A small motor starts the gear train of a mini servo, and needs its pinion. The motor shaft is 1.0 mm across and ends 2.3 mm above the motor's nose; take that nose as zero.

The pinion drives a 33-tooth brass wheel, module 0.3, 20 degrees, shift -0.5, which lies between 1.4 and 2.2 mm, on an axis 6.15 mm away. Reduction should be a little over 4. The motor is bonded in a bore with 0.05 mm of play, so the distance can be off by half that. The pinion turns in a chamber 3.6 mm across with its roof at 2.5 mm, and enters it from below with the motor.

Torque reaches 5.6 mN m at stall; speed reaches 27,000 rpm, reversing constantly, in grease. Make 1,500 a year.

Eight teeth give 33 / 8 = 4.125 and fit the 6.15 distance when shifted out by half a module. That shift keeps the roots of so small a pinion thick. The tips are trimmed to 3.2, which leaves 0.2 round them in the chamber.

The load is light: 5.6 / 1.2 = 4.7 N at the pitch circle, or about 3 × 4.7 / (0.8 × 0.3) = 59 MPa in bending with a form factor of 3. Free-cutting brass C360 carries it without heat treatment, so the bore stays as reamed.

That bore is 0.985, a press of 0.015 on the shaft. Between it and the 1.95 root circle, 0.48 of metal remains. The pinion is 1.4 long, from 0.9 to 2.3, so it overlaps the 0.8 wheel at both ends and grips more of the shaft. Its teeth are thinned by 0.04, so the mesh doesn't bind if the motor sits close.

The model, in OpenSCAD:

```openscad
// Motor pinion. Its lower end is at z = 0 here, which lies 0.9 above the motor's nose.

$fn = 96;
eps = 0.01;

MODULE = 0.3; // the finest hob, in the fast stages too
PRESSURE_ANGLE = 20;
SHIFT = 0.5;
TOPPING = 0.1;
MOTOR_PINION = [8, SHIFT]; // teeth, shift

MOTOR_PRESS = 0.015;
MOTOR_PINION_L = 1.4;
MOTOR_BACKLASH = 0.04; // room for the play of the motor in its bore
MOTOR_SHAFT_D = 1;

FLANK_STEPS = 12;
ROOT_STEPS = 24;

// in radians, from an angle in degrees
function involute(angle) = tan(angle) - angle * PI / 180;

function tip_d(gear) = MODULE * (gear[0] + 2 + 2 * gear[1]) - (gear[1] > 0 ? TOPPING : 0);

function root_d(gear) = MODULE * (gear[0] - 2.5 + 2 * gear[1]);

function polar(r, angle) = [r * cos(angle), r * sin(angle)];

function turn(p, angle) = [
    p[0] * cos(angle) - p[1] * sin(angle),
    p[0] * sin(angle) + p[1] * cos(angle)
];

// An involute gear with round roots and a tooth on +X.
module gear_plan(gear, backlash) {
    teeth = gear[0];
    pitch = 360 / teeth;
    base = MODULE * teeth / 2 * cos(PRESSURE_ANGLE);
    root = root_d(gear) / 2;
    tip = tip_d(gear) / 2;
    thickness = PI / 2 + 2 * gear[1] * tan(PRESSURE_ANGLE) - backlash / MODULE;
    start = max(base, root + 0.45 * MODULE);
    radii = [for (k = [0 : FLANK_STEPS]) start + (tip - start) * pow(k / FLANK_STEPS, 1.5)];

    // half the angle that a tooth takes up at radius r
    function half(r) =
        (thickness / teeth + involute(PRESSURE_ANGLE) - involute(acos(min(base / r, 1)))) * 180 / PI;

    // the root arc touches the root circle midway and ends at the flanks
    gap_end = polar(start, pitch / 2 - half(start));
    root_centre = (start * start - root * root) / (2 * (gap_end[0] - root));
    root_r = root_centre - root;
    root_angle = atan2(gap_end[1], root_centre - gap_end[0]);

    tooth = concat(
        [for (k = [0 : FLANK_STEPS]) polar(radii[k], -half(radii[k]))],
        [[tip, 0]],
        [for (k = [FLANK_STEPS : -1 : 0]) polar(radii[k], half(radii[k]))],
        [for (k = [1 : ROOT_STEPS - 1])
            let (t = root_angle * (1 - 2 * k / ROOT_STEPS))
            turn([root_centre - root_r * cos(t), -root_r * sin(t)], pitch / 2)]
    );

    polygon([for (k = [0 : teeth - 1]) for (p = tooth) turn(p, k * pitch)]);
}

difference() {
    linear_extrude(MOTOR_PINION_L)
        gear_plan(MOTOR_PINION, backlash = MOTOR_BACKLASH);
    translate([0, 0, -eps])
        cylinder(d = MOTOR_SHAFT_D - MOTOR_PRESS, h = MOTOR_PINION_L + 2 * eps);
}
```
